The turning side of a robot joint needs a ring that runs inside 36 crossed rollers (4.5 mm, on a 52.5 mm circle, edges bevelled 0.45) and takes the screws of the driven link. From its front face, the rollers' plane is at 13.5 mm and a lip seal for a 55 mm shaft runs from 6.7 to 9.7. In front, a gear ring with a 44 mm boss 2 mm long must be centred closely and sealed with a 0.8 mm cord O-ring; through it, on a 50 mm circle, come sixteen M3 screws at 18 degree steps, four M2.5 screws at the quarter points and two 2 mm dowels at 45 and 225 degrees. A thin gear cup, 40.9 mm across at its widest flexing, works inside the ring, and a fixed wall stands at 18.5 mm. Loads are 66 N m, 8.4 kN radial or 19.1 kN axial; 1,500 a year.

One end of this ring wants to be hard and the other wants threads. I keep them apart along the axis. The M3 threads are 6 mm deep and their drilled cores end at 7.5 mm, while the raceway begins 3 mm further back. The ring is 100Cr6, quenched and tempered to 35 HRC, at which it can still be turned and tapped, and then only the raceway's end is induction hardened, with the border in those 3 mm. The seal's lip, 8.2 mm back, may miss the hardened end, but at the joint's 41 rpm it rubs at only 0.12 m/s, for which 30 HRC is enough.

Raceway, seal track, front face and the 44 mm gear pilot are ground in one chucking, so the gear is centred on the rollers.

The bore is 42 mm, which clears the flexing cup by about 0.5 mm and leaves 2.3 mm of steel under the raceway. Axial load hangs the rear lip on the root of the vee, so the root is rounded R0.5. That is a little too much for the rollers' 0.45 mm bevels: a roller that drifts to the end of its play rides up the rounding by 0.0025 mm, against a preload of 0.004. The root must come down to R0.4 before the ring is made, which leaves 2.2 mm of steel there. The O-ring lies in a step 46 mm across and 0.6 mm deep at the pilot's mouth.

The part in CadQuery (millimetres):

```python
"""Inner ring. Its front face lies at z = 8, and z runs to the rear."""

import math
import cadquery as cq


def polar(radius, angle):
    return radius * math.cos(math.radians(angle)), radius * math.sin(math.radians(angle))


def circle_of(pcd, count, start=0.0):
    return [polar(pcd / 2, start + 360 * k / count) for k in range(count)]


spline_rear = 8
ring_front = 13.5
ring_rear = 25.5
lead_in = 0.3
seam = 0.2
pitch_of = {1.6: 0.35, 2: 0.4, 2.5: 0.45, 3: 0.5}
dowel_d = 2
output_pcd = 50
output_step = 18
flange_screws = circle_of(output_pcd, 4)
output_holes = [polar(output_pcd / 2, a) for a in range(0, 360, output_step) if a % 90]
output_dowel_angle = 2.5 * output_step
output_dowels, output_dowel_depth = circle_of(output_pcd, 2, output_dowel_angle), 4
mount_thread = 6  # depth of the M3 and M2.5 threads, all in the front face
spline_pilot_d = 44
spline_seat_end = 10.4
gland_depth = 0.6
spline_gland_d = 46
inner_d = 55
seal_w = 3
seal_sunk = 1.2
race_pcd, race_z, land_gap, inner_bore = 52.5, 21.5, 0.5, 42
roller_d = 4.5
race_root_r = 0.5  # the inner ring's rear lip hangs on the root of its vee, which is round; the rollers' edges need 0.4 to clear it
preload = 0.004  # the raceways are gauged, and the rollers taken from the 2 um grade that gives it
vee = (roller_d - preload) / math.sqrt(2)  # from the rollers' centre to the root of a raceway
vee_half = vee - land_gap / 2
seal_front = ring_front + seal_sunk
seal_rear = seal_front + seal_w
track_end = seal_rear - 0.3
inner_land = race_pcd - land_gap
inner_race = [(inner_land, race_z - vee_half), (race_pcd - 2 * vee, race_z), (inner_land, race_z + vee_half)]
inner_ring_section = [
    (inner_d, spline_rear, lead_in), (inner_d, track_end, lead_in), (inner_land, track_end), *inner_race,
    (inner_land, ring_rear, lead_in), (inner_bore, ring_rear, 1), (inner_bore, spline_seat_end, seam), (spline_pilot_d, spline_seat_end),
    (spline_pilot_d, spline_rear + gland_depth, 0.1), (spline_gland_d, spline_rear + gland_depth), (spline_gland_d, spline_rear, 0.1)]


def corners(rows):
    """The (radius, z) points of a turned section, with its chamfers cut."""
    plain, points = [cq.Vector(row[0] / 2, row[1]) for row in rows], []
    for k, row in enumerate(rows):
        if len(row) == 2:
            points.append(plain[k])
        else:
            points += [plain[k] + (other - plain[k]).normalized() * row[2] for other in (plain[k - 1], plain[(k + 1) % len(rows)])]
    return [(p.x, p.y) for p in points]


def drill(body, points, d, start, end):
    return body.cut(cq.Workplane("XY", origin=(0, 0, start)).pushPoints(points).circle(d / 2).extrude(end - start))


def core_depth(d, depth):
    return depth + 3 * pitch_of[d]


def tap_blind(body, points, d, start, depth):
    body = drill(body, points, d, start, start + depth)
    return drill(body, points, d - pitch_of[d], start, start + core_depth(d, depth))


outline = corners(inner_ring_section)
section = (
    cq.Sketch()
    .polygon(outline + outline[:1])
    .vertices(cq.selectors.NearestToPointSelector((race_pcd / 2 - vee, race_z, 0)))
    .fillet(race_root_r)
    .reset()
)

part = cq.Workplane("XZ").placeSketch(section).revolve(360, (0, 0, 0), (0, 1, 0))
part = tap_blind(part, output_holes, 3, spline_rear, mount_thread)
part = tap_blind(part, flange_screws, 2.5, spline_rear, mount_thread)
part = drill(part, output_dowels, dowel_d, spline_rear, spline_rear + output_dowel_depth)
part = drill(part, output_dowels, dowel_d - 0.2, spline_rear, spline_rear + output_dowel_depth + 0.6)

result = part
```
